The left wing of a drone needs its roll control surface.

Positions run outward from the wing seam, and y aft from the nose tip.
- Hinge line: from 518.7 mm out at y 715 to 1,112.8 mm out at y 736. A 3 mm steel pin at each end runs in a bush in the wing; 13 mm of each pin's 20 belong in the surface.
- Wing thickness over the skins at the hinge line: about 20 mm inboard, 15 mm outboard. The surface continues it to the trailing edge at y 785 to 786.
- A fixed web stands 12.5 mm ahead of the hinge line.
- Travel: 20° each way.
- A 3 mm control horn enters from below, 638.5 mm out, and reaches from 8 to 28 mm behind the hinge line.
- Air load about 13 N at 24 m/s; the servo can stall at 2 N m.
- Outdoors, in rain. 100 a year.

A long, thin surface must resist twist, because the horn drives it at one point only. Solid spruce is stiff for its weight, holds glued pins and horn, and can be routed to shape. Paint keeps the rain out.

Two end sections joined by straight lines define the whole form. The nose is a half round about the hinge line, with a radius of about 10 mm inboard and 7.5 mm outboard. The gap to the wing therefore stays the same through the full 20°, and the nose clears the web by more than 2 mm. Flat faces run back to a trailing edge 2 mm thick, which survives handling.

Each end has a 3.1 mm hole, 14 mm deep to its shoulder, for 13 mm of pin and some glue.

The horn's slot is 3.2 mm wide and is cut from below only as far as the hinge plane. The wood above it stays whole.

The part in build123d (millimetres):

```python
"""Left aileron."""

import math
from bisect import bisect
from functools import cache
from build123d import *

SKIN = 1.2
BOND = 0.2
WING = ((0, 461, 779, 26, 10), (280, 463, 783, 25.5, 9.8), (540, 472, 784, 24.5, 9.4), (760, 488, 785, 23, 8.8), (940, 515, 785, 20.5, 8), (1114, 561, 785, 17.5, 6.8))
AILERON = ((518.7, 715), (1112.8, 736))  # x and y of the hinge line's ends
WING_HORN_X = 640
HORN_T = 3
HORN_TAB = (8, 28)
TRAILING, PIN_DEPTH = 2, 13  # thickness of the trailing edge; how deep the hinge pins sit


@cache
def curve(rows):
    """A natural cubic spline through the rows: gives their other columns at any value of the first."""
    xs, steps = [r[0] for r in rows], [b[0] - a[0] for a, b in zip(rows, rows[1:])]
    columns = []
    for ys in list(zip(*rows))[1:]:
        bends = [0.0] * len(rows)
        for _ in range(40):
            for k in range(1, len(rows) - 1):
                kink = (ys[k + 1] - ys[k]) / steps[k] - (ys[k] - ys[k - 1]) / steps[k - 1]
                bends[k] = (6 * kink - steps[k - 1] * bends[k - 1] - steps[k] * bends[k + 1]) / (2 * (steps[k - 1] + steps[k]))
        columns.append((ys, bends))

    def at(x):
        k = min(max(bisect(xs, x) - 1, 0), len(steps) - 1)
        b = (x - xs[k]) / steps[k]
        a = 1 - b
        return [a * ys[k] + b * ys[k + 1] + ((a**3 - a) * m[k] + (b**3 - b) * m[k + 1]) * steps[k] ** 2 / 6 for ys, m in columns]
    return at


def aerofoil(y, leading, trailing):
    u = (y - leading) / (trailing - leading)
    return 6.6 * u * (1 - u) * (abs(1 - u) + 0.02)


def panel_form(rows):
    row = curve(rows)

    def form(x, y, side):
        leading, trailing, up, down = row(x)[:4]
        return (up if side > 0 else down) ** 2 * aerofoil(y, leading, trailing)
    return form


wing_form = panel_form(WING)


def height(form, x, y, side):
    return side * math.sqrt(max(form(x, y, side), 0))


def aim(origin, z_dir, x_dir=None):
    return Location(Plane(origin, x_dir=x_dir, z_dir=z_dir))


def hinge_end(form, x, y, skin):
    """A control surface's hinge point at x, and the radius of its nose there."""
    top, bottom = height(form, x, y, 1), height(form, x, y, -1)
    return Vector(x, y, (top + bottom) / 2), (top - bottom) / 2 + skin


def along_hinge(form, ends, skin, x):
    """The place on the hinge line at x: its own x along the hinge, y aft."""
    a, b = (hinge_end(form, *end, skin)[0] for end in ends)
    way = (b - a).normalized()
    return aim(a + (b - a) * ((x - a.X) / (b.X - a.X)), Vector(0, 0, 1) - way * way.Z, way)


aileron_at = lambda x: along_hinge(wing_form, AILERON, SKIN, x)
WING_HINGE = aileron_at(WING_HORN_X)


def turned(*profile):
    """A round piece from its half section: (radius, z) points."""
    with BuildPart() as part:
        with BuildSketch(Plane.XZ):
            Polygon(*profile, align=None)
        revolve(axis=Axis.Z)
    return part.part


def surface_sections(form, rows, ends, skin):
    """Both ends of a control surface: hinge point, nose radius, trailing edge."""
    return [(*hinge_end(form, x, y, skin), curve(rows)(x)[1] + skin) for x, y in ends]


AILERON_ENDS = surface_sections(wing_form, WING, AILERON, SKIN)


def control_surface(ends, hinge_at, horn):
    with BuildPart() as part:
        for centre, radius, trailing in ends:
            y, z = centre.Y, centre.Z
            with BuildSketch(Plane.YZ.offset(centre.X)):
                with BuildLine():
                    ThreePointArc((y, z + radius), (y - radius, z), (y, z - radius))
                    Polyline((y, z - radius), (trailing, -TRAILING / 2), (trailing, TRAILING / 2), (y, z + radius))
                make_face()
        loft(ruled=True)
        with Locations(hinge_at(ends[0][0].X) * Rot(0, -90, 0), hinge_at(ends[1][0].X) * Rot(0, 90, 0)):
            add(turned((0, 1), (1.55, 1), (1.55, -PIN_DEPTH - 1), (0, -PIN_DEPTH - 1.9)), mode=Mode.SUBTRACT)
        with BuildSketch(Plane(horn)):
            with Locations((-HORN_T / 2, sum(HORN_TAB) / 2)):
                SlotCenterToCenter(HORN_TAB[1] - HORN_TAB[0], HORN_T + BOND, rotation=90)
        extrude(amount=-20, mode=Mode.SUBTRACT)
    return part.part


@cache
def make_left_aileron():
    return control_surface(AILERON_ENDS, aileron_at, WING_HINGE)


result = make_left_aileron()
```
